This is the front half of a small camera housing that tilts on a drone's nose, among drips and soot. The halves part in the plane of the tilt axis.

Datum: tilt axis at mid-width; x left, y rearward, z up. The fork around it is 68 wide inside and leaves a swing radius of 34.
- Camera: lens axis at x 12.5, z −1. Its board stands at y −3, with 2.2 screws on a 24 square. The barrel, 25.8 across, ends at y −19. An O-ring, 23.5 × 1.5, lies in a groove 23.6 across at about y −16.4. The camera goes in from behind.
- Servo horn: x 29.4 to 30.9, reaching 18 up, 5.3 wide at the axis and 3 at its tip; up to 0.18 N m. Its hub, 7.2 across, leads outward from x 29.4; its screw's head, 3.6 across, reaches in to x 28.4.
- Hollow pivot: flange 14 across, from x −29.5 to −31; its neck, 11 across, leads outward.
- Rear half: 2.2 screws at (±24, ±20.5).

150 a year; bright colour, please.

Pockets, posts and a lens seat inside a thin shell suit sintered PA12. It is painted for colour, with the seats masked so that paint doesn't spoil their fit.

The shell is 66 wide, 1 clear of the fork on each side, with walls of 1. Rounded edges and sloping shoulders keep it well inside the swing radius.

The lens seat is 26 across. Over the groove that leaves 1.2 for the 1.5 cord, a squeeze of 20%. The ring enters from behind, so the seat opens inward over an 18° cone, 1.4 long, with rounded edges that don't cut it. A low collar surrounds the lens outside.

Horn and pivot flange lie across the parting plane. Each half has half their pockets, and closing the shell traps both without further screws. The horn's pocket is only 0.05 larger at its edges, to keep tilt play small.

Four posts take the board and four the rear half, all with 1.8 pilots for tapping screws. Two of the latter, on a diagonal, end in 4.2 spigots that locate the halves.

The part in CadQuery (millimetres):

```python
"""Camera front."""

import math
import cadquery as cq

CORNERS = [(1, -1), (-1, -1), (-1, 1), (1, 1)]  # lower left, lower right, upper right, upper left
TAPPING_PILOT = 1.8
SPIGOT_D = 4.2
SPIGOT_H = 1
FIT = 0.15  # a side, at the horn's faces and round the pivot's flange
WALL = 1
CAMERA, CAMERA_RISE, CAMERA_TOP_R, CAMERA_FOOT_R, CAMERA_EDGE_R = (66, 38, 57), 1, 14, 8, 3
CAMERA_SHOULDER, CAMERA_SHOULDER_R = (12, 8), 7  # run and drop of the slopes beside its ridge
LENS_X = 12.5
LENS_Z = -1
LENS_D = 26
LENS_COLLAR = (33, 1)  # diameter and height of the blend round the lens
LENS_BOSS_L, LENS_LEAD_IN, LENS_LEAD_ANGLE = 5, 1.4, 18  # the gasket enters the lens's seat from inside, over a cone with rounded edges
BLANK_X, BLANK = -15.5, (21, 23, 0.4)  # shallow panel beside the lens
CAMERA_SCREWS = [(x, z) for x in (-24, 24) for z in (-20.5, 20.5)]
CAMERA_SPIGOTS = CAMERA_SCREWS[::3]  # on a diagonal
SENSOR_PITCH = 24
SENSOR_Y = -3
SERVO_EAR_X = 44.4
SERVO_UP = 6.8
SERVO_COLLAR, SERVO_SPLINE, HORN_REACH, HORN_T, HORN_HUB, HORN_W = (11.6, 4), (4.8, 3), 18, 1.5, 7.2, (5.3, 3)
SERVO_TOP = SERVO_UP + SERVO_COLLAR[1]
HORN_TOP = SERVO_TOP + SERVO_SPLINE[1] + 1.2
PIVOT_X = 29.5
PIVOT_FLANGE = (14, 1.5)
PIVOT_NECK_D = 11


def symmetric(half):
    """A whole outline from its left half."""
    return [*half, *[(-p[0], *p[1:]) for p in reversed(half)]]


def grid(pitch, y=0):
    return [(sx * pitch[0] / 2, y + sy * pitch[1] / 2) for sx, sy in CORNERS]


def outline(plane, corners):
    """A closed wire on a workplane from corners (x, y) or (x, y, radius)."""
    ends = []
    for before, at, after in zip([corners[-1], *corners], corners, [*corners[1:], corners[0]]):
        p = cq.Vector(*at[:2])
        a, b = (cq.Vector(*before[:2]) - p).normalized(), (cq.Vector(*after[:2]) - p).normalized()
        r, half = at[2] if len(at) > 2 else 0, a.getAngle(b) / 2
        reach = r / math.tan(half)
        ends.append((p + a * reach, p + (a + b).normalized() * (r / math.sin(half) - r), p + b * reach) if r else (p,))
    wire = plane.moveTo(ends[0][-1].x, ends[0][-1].y)
    for end in [*ends[1:], ends[0]]:
        wire = wire.lineTo(end[0].x, end[0].y)
        if len(end) == 3:
            wire = wire.threePointArc((end[1].x, end[1].y), (end[2].x, end[2].y))
    return wire.close()


def block(x, y, z):
    """A box between two values on each axis."""
    low, high = [min(v) for v in (x, y, z)], [max(v) for v in (x, y, z)]
    return cq.Solid.makeBox(*(b - a for a, b in zip(low, high)), cq.Vector(*low))


def rod(a, b, d):
    """A cylinder from a to b."""
    way = cq.Vector(*b) - cq.Vector(*a)
    return cq.Solid.makeCylinder(d / 2, way.Length, cq.Vector(*a), way)


def span(width, middle=0):
    return middle - width / 2, middle + width / 2


def horn_outline(plane, margin=0):
    root, tip = (w / 2 + margin for w in HORN_W)
    return outline(plane, symmetric([(root, 0), (tip, HORN_REACH + 3 * margin, 1.2)]))


def camera_form(inset):
    x, y, z = (size / 2 - inset for size in CAMERA)
    run, drop = CAMERA_SHOULDER
    ridge, shoulder = CAMERA[1] / 2 - run - 0.3 * inset, CAMERA_RISE + CAMERA[2] / 2 - drop - 0.5 * inset
    corners = symmetric([
        (ridge, CAMERA_RISE + z, CAMERA_TOP_R - inset),
        (y, shoulder, CAMERA_SHOULDER_R - inset),
        (y, CAMERA_RISE - z, CAMERA_FOOT_R - inset),
    ])
    return (
        outline(cq.Workplane("YZ", origin=(-x, 0, 0)), corners)
        .extrude(2 * x)
        .faces("<X or >X")
        .edges()
        .fillet(CAMERA_EDGE_R - inset)
    )


def camera_shell():
    """Both halves as one, round the tilt axis, with the pockets that trap the servo's horn and the pivot."""
    side, horn = CAMERA[0] / 2, SERVO_EAR_X - HORN_TOP
    room = (
        camera_form(WALL)
        .cut(block((horn - 1.4, side), span(10), (-6, HORN_REACH + 2)))
        .cut(rod((-side, 0, 0), (1.5 - PIVOT_X, 0, 0), PIVOT_FLANGE[0] + 3))
    )
    for x, z in CAMERA_SCREWS:
        room = room.cut(rod((x, -side, z), (x, 0, z), 5)).cut(rod((x, 0, z), (x, side, z), 7))
    for x, z in grid((SENSOR_PITCH, SENSOR_PITCH), LENS_Z):
        room = room.cut(rod((LENS_X + x, -side, z), (LENS_X + x, SENSOR_Y, z), 4.6))
    room = room.cut(rod((LENS_X, -side, LENS_Z), (LENS_X, LENS_BOSS_L - CAMERA[1] / 2, LENS_Z), LENS_D + 2.6))

    # the halves close on the horn's edges
    horn_slot = horn_outline(cq.Workplane("YZ", origin=(horn - FIT, 0, 0)), 0.05).extrude(HORN_T + 2 * FIT)
    return (
        camera_form(0)
        .cut(room)
        .cut(rod((horn - FIT, 0, 0), (side, 0, 0), HORN_HUB + 0.2))
        .cut(rod((horn - 1.5, 0, 0), (horn, 0, 0), 4.4))
        .cut(horn_slot)
        .cut(rod((-side, 0, 0), (-PIVOT_X, 0, 0), PIVOT_NECK_D + 0.1))
        .cut(rod((-PIVOT_X - PIVOT_FLANGE[1] - FIT, 0, 0), (FIT - PIVOT_X, 0, 0), PIVOT_FLANGE[0] + 2 * FIT))
        .cut(rod((-PIVOT_X, 0, 0), (2 - PIVOT_X, 0, 0), PIVOT_NECK_D))
    )


face, r = -CAMERA[1] / 2, LENS_D / 2
mouth, mouth_r = face + LENS_BOSS_L, r + LENS_LEAD_IN * math.tan(math.radians(LENS_LEAD_ANGLE))

collar = cq.Solid.makeCone(
    LENS_COLLAR[0] / 2, LENS_D / 2 + 0.5, LENS_COLLAR[1], cq.Vector(LENS_X, face, LENS_Z), cq.Vector(0, -1, 0)
)

# the lens's seat and its lead-in
seat = outline(
    cq.Workplane("XY", origin=(LENS_X, 0, LENS_Z)),
    [
        (0, face - 2),
        (r, face - 2),
        (r, mouth - LENS_LEAD_IN, 1),
        (mouth_r, mouth, 0.2),
        (mouth_r + 0.4, mouth),
        (0, mouth + 1),
    ],
).revolve(360, (0, 0, 0), (0, 1, 0))

panel = (
    cq.Workplane("XZ", origin=(BLANK_X, face, LENS_Z))
    .rect(*BLANK[:2])
    .extrude(-BLANK[2])
    .edges("|Y")
    .fillet(1)
)

part = (
    camera_shell()
    .cut(block(span(2 * CAMERA[0]), (0, CAMERA[1]), span(2 * CAMERA[2])))
    .union(collar)
    .cut(seat)
    .union(block(span(BLANK[0] + 2 * WALL, BLANK_X), (face + WALL / 2, face + WALL + BLANK[2]), span(BLANK[1] + 2 * WALL, LENS_Z)))  # keeps the wall behind the panel
    .cut(panel)
)
for x, z in CAMERA_SPIGOTS:
    part = part.union(rod((x, 0, z), (x, SPIGOT_H, z), SPIGOT_D))
for x, z in CAMERA_SCREWS:
    part = part.cut(rod((x, -8, z), (x, SPIGOT_H, z), TAPPING_PILOT))
for x, z in grid((SENSOR_PITCH, SENSOR_PITCH), LENS_Z):
    part = part.cut(rod((LENS_X + x, SENSOR_Y - 7, z), (LENS_X + x, SENSOR_Y, z), TAPPING_PILOT))

result = part
```
